This is the upper casing of a heated glue head. It closes the space round the heater's wires and anchors the clamp that holds a syringe down. Datum: its lower edge, on the axis; z up, in mm.

- It sits on a casing 68 across, over a spigot 57.9 across and 18 high, and must not lift off.
- A plastic collar rests on top at z 60: flange 58 across, neck 35.4 across and 8 long.
- A yoke swings on two M4 shoulder screws at z 51, on opposite sides, 5.5 of thread each. Its legs are 64.2 apart and 12 wide, and fold to 18° below level.
- The clamp pulls the screws up with 1 kN in all, and the collar presses down with the same.
- A cable enters at z 43, midway between a pivot and the front or rear, through a grommet for a 9 mm hole in an 8 mm wall.
- Wires run inside up to radius 20.
- About 65 °C. 200 a year.

The clamp's force closes within this piece: up at the pivots, down on the top. So it needs solid metal in both places. I turn it from thick aluminium 6061 tube, 68 mm outside and 60 mm high.

The bore is 52 mm, which gives the grommet its 8 mm wall and the wires room. A 6 mm lid stays at the top, with a 36 mm hole for the collar's neck. The lower 18.5 mm is opened to 58.0 mm for the spigot, and two M5 set screws at z 12 grip it.

The yoke's legs are only 64.2 mm apart, so two flats are milled 64 mm apart. They reach 10 mm below the pivots, which lets the legs fold past level. The wall there is 6 mm, enough for the full 5.5 mm of thread. At 500 N a side, the thread bears 500 / (4 × 5.5) = 23 MPa on average. The leg pulls 1.6 mm outside the flat, which is 4.35 mm from the thread's middle, and so tilts the screw. If the shoulder were not tight on the flat, the thread's mouth would bear 23 + 6 × 500 × 4.35 / (4 × 5.5²) = 131 MPa. 6061-T6 yields at 276 MPa, so it holds. A fine groove runs round the outside at z 19.

CAD program (CadQuery, mm):

```python
"""Barrel sleeve."""

import cadquery as cq

BARREL_R = 34
BARREL_FLAT = 32
BARREL_Z = 154  # BARREL_Z, SLEEVE_Z, PIVOT_Z and LEAD_Z are heights in the machine
BODY_H = 46
SPIGOT_R, SPIGOT_H, SPIGOT_PLAY = 28.95, 64, 0.1
SLEEVE_Z, SLEEVE_H, SLEEVE_BORE, SLEEVE_LID, SLEEVE_GROOVE = BARREL_Z + BODY_H, 60, 52, 6, 19
SLEEVE_EDGE, SLEEVE_RING = 0.6, (0.9, 0.5)
SLEEVE_FLAT_H, LEAD_ANGLE, LEAD_Z, LEAD_HOLE = 19, -45, 243, 9
COLLAR_NECK = 36
PIVOT_Z = 251


def radial(angle, d, z):
    """A rod of diameter d from the axis out through the wall."""
    rod = cq.Workplane("YZ", origin=(0, 0, z)).circle(d / 2).extrude(BARREL_R + 1)
    return rod.rotate((0, 0, 0), (0, 0, 1), angle)


bore, neck = SLEEVE_BORE / 2, COLLAR_NECK / 2
socket, socket_top = SPIGOT_R + SPIGOT_PLAY / 2, SPIGOT_H - BODY_H + 0.5
root, top = BARREL_R - SLEEVE_RING[1], SLEEVE_GROOVE + SLEEVE_RING[0]

# Points (radius, z) revolved about z
sleeve = (
    cq.Workplane("XZ")
    .polyline([
        (socket + SLEEVE_EDGE, 0),
        (BARREL_R - SLEEVE_EDGE, 0),
        (BARREL_R, SLEEVE_EDGE),
        (BARREL_R, SLEEVE_GROOVE),
        (root, SLEEVE_GROOVE),
        (root, top),
        (BARREL_R, top),
        (BARREL_R, SLEEVE_H - SLEEVE_EDGE),
        (BARREL_R - SLEEVE_EDGE, SLEEVE_H),
        (neck, SLEEVE_H),
        (neck, SLEEVE_H - SLEEVE_LID),
        (bore, SLEEVE_H - SLEEVE_LID),
        (bore, socket_top),
        (socket, socket_top),
        (socket, SLEEVE_EDGE),
    ])
    .close()
    .revolve(360, (0, 0, 0), (0, 1, 0))
)

flat_depth = BARREL_R - BARREL_FLAT
flat_y = (BARREL_R + BARREL_FLAT) / 2
flats = (
    cq.Workplane("XY", origin=(0, 0, SLEEVE_H - SLEEVE_FLAT_H))
    .pushPoints([(0, -flat_y), (0, flat_y)])
    .rect(2 * BARREL_R, flat_depth)
    .extrude(SLEEVE_FLAT_H)
)
pivots = cq.Workplane("XZ", origin=(0, 0, PIVOT_Z - SLEEVE_Z)).circle(4 / 2).extrude(BARREL_R, both=True)

sleeve = sleeve.cut(flats).cut(pivots)
for angle in (180, 208):
    sleeve = sleeve.cut(radial(angle, 5, 12))
sleeve = sleeve.cut(radial(LEAD_ANGLE, LEAD_HOLE, LEAD_Z - SLEEVE_Z))

result = sleeve
```
